- Covers the top of a low-voltage switchboard that stands inside a kiosk, and lets its warm air out.
- The cabinet is 1560 wide and 690 deep. Datum: its middle and its front.
- It has no back of its own: a partition of the kiosk, 10 behind it, serves as one.
- The cover rests on the two sides and the front fascia, all 2218 mm above the ground. On the left half, an upright plate 250 behind the front supports it too.
- Four lifting ears rise from the sides, flush with their outer faces. Each is 46 wide and 2 thick, centred 195 and 495 behind the front.
- The breaker's terminals and the upper bars, which give off heat, lie 400 or more behind the front. Operators work at the front.
- No finger, 12.5 across, may get in.
- A lamp's conduit leaves through an M20 gland, 730 left of the middle and 400 behind the front.
- The cover carries no load. 40 a year.

A flat plate is enough here: sides, fascia and the upright plate hold it up, and nothing stands on it. So it is 2 mm DC01, 1560 x 690, cut by laser without a single bend, and powder-coated after welding.

Warm air leaves through 24 slots in four columns. Each is 260 x 6, which gives 24 x 260 x 6 = 37,400 mm², or 374 cm². At 6 mm wide they stop a finger of 12.5. They lie from 465 to 570 behind the front, over the bars that make the heat and away from the operator.

The ears have to pass, because the crane must pull on the cabinet's sides and not on this sheet. Four notches in the side edges, 46.6 long and 2.3 deep, leave 0.3 mm of play round each ear.

The conduit's gland gets a hole of 20.2.

The model, in FreeCAD:

```python
"""Board roof. The origin is the middle of its underside, 345 behind the cabinet's front; y runs toward the back."""

import FreeCAD as App
import Part
from FreeCAD import Vector

WELD_PLAY = 0.3  # round each lifting ear in its notch
SHEET = 2
LV_WALL = 1400
EAR_W = 46
EAR_Y = 150
BOARD_Y = 700
BOARD_W, BOARD_D = 1560, LV_WALL - 10 - BOARD_Y  # the partition is its back, and no finger passes between them
CONDUIT_AT = (-730, 400)  # where the lamp's conduit leaves the board's roof


def opening(x, y, w, d):
    """A box about x, y that cuts right through the sheet."""
    return Part.makeBox(w, d, 3 * SHEET, Vector(x - w / 2, y - d / 2, -SHEET))


def roof_slots(w, d):  # they let heat out at the back
    return [
        opening((i - 1.5) * w / 5, d / 4 + (j - 2.5) * 20, w / 6, 6)
        for i in range(4)
        for j in range(6)
    ]


sheet = Part.makeBox(BOARD_W, BOARD_D, SHEET, Vector(-BOARD_W / 2, -BOARD_D / 2, 0))
cuts = roof_slots(BOARD_W, BOARD_D)
for x in (-BOARD_W / 2, BOARD_W / 2):
    for y in (-EAR_Y, EAR_Y):
        cuts.append(opening(x, y, 2 * (SHEET + WELD_PLAY), EAR_W + 2 * WELD_PLAY))  # for the lifting ears
cuts.append(
    Part.makeCylinder(20.2 / 2, 3 * SHEET, Vector(CONDUIT_AT[0], CONDUIT_AT[1] - BOARD_D / 2, -SHEET))
)  # EN 62444 hole for an M20 gland

result = sheet.cut(cuts).removeSplitter()
Part.show(result)
```
